Second reduction in the gearbox of a walking toy, between a fast pinion and two slow gears on one common axis. All teeth are module 0.5, 20°. Heights in mm from the boss on which this gear stands.

- Fixed steel pin, 2.0 in diameter; the lid is at 10.3.
- Driving pinion: 8 teeth, profile shift +0.3, axis 10.5 away, teeth from 7.5 to 10.1. The wheel below it ends at 7.5.
- First driven gear: 36 teeth, shift -0.3, axis 11.5 away, top at 1.7.
- Second driven gear: 35 teeth, shift +0.2, same axis, from 2.0 to 4.0, of which the last 0.25 at each end is pointed. It rises by 3.5 while it turns and must stay in mesh.
- Torque in this gear: 9 mN m at most, when a clutch further on slips.
- About 580 rpm, greased; 200,000 a year.

The axis distances settle the teeth: 34 on the wheel and 10 on the pinion. The pinion has a shift of +0.3, which thickens its weak roots, and the wheel -0.3 to suit its mate.

One long pinion serves both driven gears. It is 7.8 mm long, so it reaches down beside the lower gear and still covers the upper one at the top of its travel, 7.5. The wheel, 1.8 thick, begins 0.3 above that. A 4.4 mm hub stands 0.4 above the wheel and meets the lid in place of the teeth. Overall height is 10.0, which leaves 0.3 of end play.

It is moulded in acetal, which runs greased on the steel pin with a 2.12 bore. At 9 mN m the pinion's teeth carry 3.6 N. The upper gear's pointed ends leave a 1.5 mm face. With a form factor of 0.3, that is 16 MPa, well within acetal.

The part in FreeCAD (millimetres):

```python
"""Second gear. Here z = 0 is the wheel's underside, 7.8 above the pinion's foot. LID_Z and SECOND_Z count from 8.6 below the boss, with the gear 0.1 clear of it."""

import math
import FreeCAD as App
import Part
from FreeCAD import Vector


def polar(r, degrees, z):
    return Vector(r * math.cos(math.radians(degrees)), r * math.sin(math.radians(degrees)), z)


def peg(d, w0, w1, draft=0.6):
    """Round, d across at w0, and widening toward w1 by the draft."""
    length = abs(w1 - w0)
    return Part.makeCone(d / 2, d / 2 + length * math.tan(math.radians(draft)), length, Vector(0, 0, w0), Vector(0, 0, math.copysign(1, w1 - w0)))


MODULE, PRESSURE, BACKLASH = 0.5, 20, 0.07
SECOND_T = 34
PINION_T = 10
PINION_SHIFT = 0.3
SHAFT_D = 2
RUN = 0.12
LID_Z = 18.9
SECOND_Z = (16.5, 18.3)


def tooth_ring(count, shift, z):
    """The outline of an involute spur gear, with a tooth on +x."""
    pitch, angle = MODULE * count / 2, math.radians(PRESSURE)
    base, root, tip = pitch * math.cos(angle), pitch - MODULE * (1.25 - shift), pitch + MODULE * (0.9 + shift)

    def involute(a):
        return math.tan(a) - a

    def half(r):
        return math.degrees((math.pi / 2 + 2 * shift * math.tan(angle) - BACKLASH / MODULE) / count + involute(angle) - involute(math.acos(min(base / r, 1))))

    edges = []
    for k in range(count):
        at = 360 * k / count
        up, down = [[polar(r, at + s * half(r), z) for r in (root, (root + tip) / 2, tip)] for s in (-1, 1)]
        edges += [
            Part.Arc(*up).toShape(),
            Part.makeLine(up[2], down[2]),
            Part.Arc(*down[::-1]).toShape(),
            Part.makeLine(down[0], polar(root, at + 360 / count - half(root), z)),
        ]
    return Part.Wire(edges)


def teeth(count, shift, z0, z1):
    """A spur gear."""
    return Part.Face(tooth_ring(count, shift, z0)).extrude(Vector(0, 0, z1 - z0))


LONG_PINION = 8

wheel = teeth(SECOND_T, -PINION_SHIFT, 0, SECOND_Z[1] - SECOND_Z[0])
pinion = teeth(PINION_T, PINION_SHIFT, -LONG_PINION + 0.2, 1)
hub = peg(4.4, LID_Z - 0.2 - SECOND_Z[0], 1)  # hub, which keeps the teeth off the lid
bore = Part.makeCylinder((SHAFT_D + RUN) / 2, 60, Vector(0, 0, -30))

gear = wheel.fuse(pinion).fuse(hub).removeSplitter().cut(bore)

result = gear
Part.show(result)
```
